Belt tension on our linear axis is set by moving the return pulley's axle. You are designing the block that carries one end of it. Distances are from the pulley's mid-plane, along the axle.

The pulley's standing inner rings, 17.1 mm outside, end at 12.5 mm; its turning flanges, 54 mm across, reach 13.0 mm. The axle is 11.97 mm and ends at 27 mm. The housing wall has a slot 42 × 18 mm with 3.5 mm corner radii, and its outer face is at 27.5 mm. A cover plate lies on that face, with two M6 locking screws 12 mm either side of the slot's centre.

An M4 × 55 mm screw at 17.2 mm runs along the slot through the axle's centre, and its tip bears on a fixed plate. The block must move 3 mm each way under 310 N. Quantity: 2,400 yearly.

The slot sets most of the outline: 36 mm long leaves 3 mm of travel each way, and 17.8 mm high slides with 0.2 mm to spare. Corner radii match the slot's 3.5 mm.

Towards the pulley, a 16 mm boss 1.1 mm high bears on the standing inner ring. It keeps the body 0.6 mm clear of the flared flange. The whole block is 14.8 mm thick and ends 0.2 mm below the wall's face, so the cover plate seats on the wall and only the locking screws press on the block.

The M4 hole crosses the 12 mm bore. The half nearer the fixed plate is threaded, with 12 mm of thread outside the bore; the other half is 4.5 mm clearance. Turning the screw in therefore pushes the block outward. Milled 6061-T6 gives accurate bores and enough thread strength for 310 N.

The part in FreeCAD (millimetres):

```python
"""Tension slider. Z = 0 is the boss's end face, 12.5 mm from the pulley's mid-plane; Z points away from the pulley, X toward the fixed plate."""

import FreeCAD as App
import Part
from FreeCAD import Vector

CLEAR = {3: 3.4, 4: 4.5, 5: 5.5}
LEAD_IN = 0.5
FACE_W = 23.0
FLANGE_T = 1.0
PULLEY_W = FACE_W + 2 * FLANGE_T
IDLER_BOSS_D = 16.0
SHAFT_D = 12.0
TENSION_L, TENSION_H, TENSION_T, TENSION_BOSS, TENSION_R = 36.0, 17.8, 14.8, 1.1, 3.5
JACK_Y = 17.2
DOWN = Vector(0, 0, -1)


def sink(d, depth, start, direction=DOWN):
    """A flat-bottomed hole from start along direction."""
    return Part.makeCylinder(d / 2, depth, start, direction)


def mouth(d, start, lead=LEAD_IN):
    """The 90 degree lead-in or countersink of a hole."""
    return Part.makeCone(d / 2 + lead, d / 2, lead, start, DOWN)


TENSION_ENDS = [Vector(side * TENSION_L / 2, 0, JACK_Y - PULLEY_W / 2) for side in (1, -1)]

boss = Part.makeCylinder(IDLER_BOSS_D / 2, TENSION_BOSS)
block = Part.makeBox(TENSION_L, TENSION_H, TENSION_T - TENSION_BOSS,
                     Vector(-TENSION_L / 2, -TENSION_H / 2, TENSION_BOSS))
block = block.makeFillet(TENSION_R, [e for e in block.Edges if e.BoundBox.ZLength > 1])
part = block.fuse(boss).removeSplitter()

top = Vector(0, 0, TENSION_T)
part = part.cut([
    sink(SHAFT_D, TENSION_T, top),
    mouth(SHAFT_D, top),
    sink(4, TENSION_L / 2, TENSION_ENDS[0], Vector(-1, 0, 0)),
    sink(CLEAR[4], TENSION_L / 2, TENSION_ENDS[1], Vector(1, 0, 0)),
])

result = part.removeSplitter()
Part.show(result)
```
